A robot takes each blood-drawing needle from a small holder and puts it back there after use; the holder is then thrown away with it. One goes out with each machine, 20 a year, and more are printed as needles are used.

Datum: the gap between the needle clip's jaws, x toward the point, z up from the jaws' lower tips.

- Clip: 7 mm wide, jaw gap 2.4 mm. From z = 6.5 to 8.5 it has a round plate 13 mm across, between x = -16.5 and -3.5. From x = 5 to 13 it is 10.4 mm wide, down to z = 1. Needle axis at z = 3, point at x = 37. The wings are 22 mm wide, between x = 9.5 and 19.
- The arm swings the clip up and down by 3.5 degrees about a pivot 66 mm behind the gap and 28.5 mm above the jaws' lower tips. While it is up, the arm draws it back 10 mm.
- The point must be covered at rest, and no drip may reach the tray.
- Tray: a trough 11.8 mm wide from x = -22.2 to 22, where its end is open, its floor at z = -3, with one side open from -22.2 to -10.8. It slopes 15 degrees down toward the point.
- Staff lift the holder out without nearing the point.

Since it is thrown away with the needle, the cassette is one piece of ABS, printed solid on its floor so that it holds a drip.

The clip drops into a slot 7.4 mm wide with sloped lips. Two wedges 2 mm wide enter the 2.4 mm jaw gap and set its place lengthwise. The walls are low under the wings, and the sheath's sloping mouth guides these back.

A roof covers the point from x = 30.5 to 41. The upward swing lifts the point by 103 x sin 3.5° = 6.3 mm, to z = 9.3, and the roof's underside is at 11.8. Drawn back 10 mm while up, the point is at about x = 28, clear of the roof. The ceiling slopes at 45 degrees and prints without support. Below it a gutter, closed at both ends and 1 mm deep at its lowest walls, catches blood.

The body is 11.4 mm wide. A tab fills the trough's open side, places the cassette lengthwise, and keeps fingers some 50 mm behind the point.

Nothing holds the clip down in its slot, so a holder that is tipped over drops its used needle. A springy slot can't cure that alone. The cassette weighs 3.77 cm³ x 1.05 g/cm³ = 4 g and only rests in its trough, so a grip of more than 0.04 N would lift it out with each new needle. The clip and its needle weigh nearly as much, so a weaker grip wouldn't surely hold them upside down. Staff must keep it level, with the sharps bin within arm's reach of the machine, and the machine's instructions must say so before the first one is used.

That leaves a used needle to the staff's care. The lead engineer must choose whether this is enough, or whether the tray gets a catch that holds the cassette down while the arm lifts, and that staff open to take it out. Only with such a catch can the slot grip the clip.

The model, in CadQuery:

```python
"""Needle cassette. Used once: a needle comes in it, in its clip, and goes back into it, so no blood reaches the tray. It is lifted out by its tab and dropped whole in the room's sharps bin.
The point lies under a roof. Turned round, the clip's fork and the wings land on the nest's walls."""

import cadquery as cq

NEST_WALL = 2
NEST_FLOOR = 3
NEST_H = 3.5
NEST_LEAD = 1.2
NEST_X = (-22, 5)
TAB = (11, 14)
SHEATH_X, SHEATH_H, ROOF_X, ROOF_Z, GUTTER_Z = (18, 41), 7, 30.5, (11.8, 13.3), -1.5  # its sheath
SLOT_HALF = 3.7
RIM_Z = -0.5
BARREL_D = 5


def block(xs, ys, zs):
    size = (xs[1] - xs[0], ys[1] - ys[0], zs[1] - zs[0])
    return cq.Workplane("XY", origin=(xs[0], ys[0], zs[0])).box(*size, centered=False)


def symmetric(x, side):
    """A section across the cassette at x, from the points of its one side."""
    points = side + [(-y, z) for y, z in side[::-1]]
    return cq.Workplane("YZ", origin=(x, 0, 0)).polyline(points).close()


def funnel(x, half, floor, top, lead):
    """The section of an open slot, with a lead-in on each side."""
    return symmetric(x, [(half, floor), (half, top - lead), (half + lead, top), (half + lead, top + 1)])


half, (start, end), (under, over) = SLOT_HALF + NEST_WALL, SHEATH_X, ROOF_Z

# the sheath's sloping mouth leads the wings back into their place
sheath = [(end, -NEST_FLOOR), (end, over - 1), (end - 1, over), (ROOF_X, over), (ROOF_X - 5, SHEATH_H), (start + 3, SHEATH_H), (start, 3), (start, RIM_Z)]
cassette = (
    cq.Workplane("XZ")
    .polyline([(NEST_X[0], -NEST_FLOOR), *sheath, (NEST_X[1], RIM_Z), (NEST_X[1], NEST_H), (NEST_X[0], NEST_H)])
    .close()
    .extrude(half, both=True)
)
cassette = cassette.cut(funnel(NEST_X[0], SLOT_HALF, 0, NEST_H, NEST_LEAD).extrude(NEST_X[1] - NEST_X[0]))
cassette = cassette.cut(block((NEST_X[1], ROOF_X), (-SLOT_HALF, SLOT_HALF), (GUTTER_Z, over)))

# the room under the roof
room = symmetric(ROOF_X, [(SLOT_HALF, GUTTER_Z), (SLOT_HALF, under - SLOT_HALF + 1), (1, under)])
cassette = cassette.cut(room.extrude(end - NEST_WALL - ROOF_X))

for side in (-1, 1):  # wedges in the gap between the clip's jaws place it along the nest; they lean with the hand's swing
    wedge = (
        cq.Workplane("XZ")
        .workplane(offset=side * (BARREL_D / 2 + 0.2))
        .polyline([(-1, -1), (1, -1), (1, 1.5), (0.7, 2.3), (-0.1, 2.3), (-1, 0)])
        .close()
        .extrude(side * 1.5)
    )
    cassette = cassette.union(wedge)

tab = block((NEST_X[0], NEST_X[0] + TAB[0]), (-half - TAB[1], 0), (-NEST_FLOOR, RIM_Z)).edges("|Z").fillet(2)

result = cassette.union(tab)
```
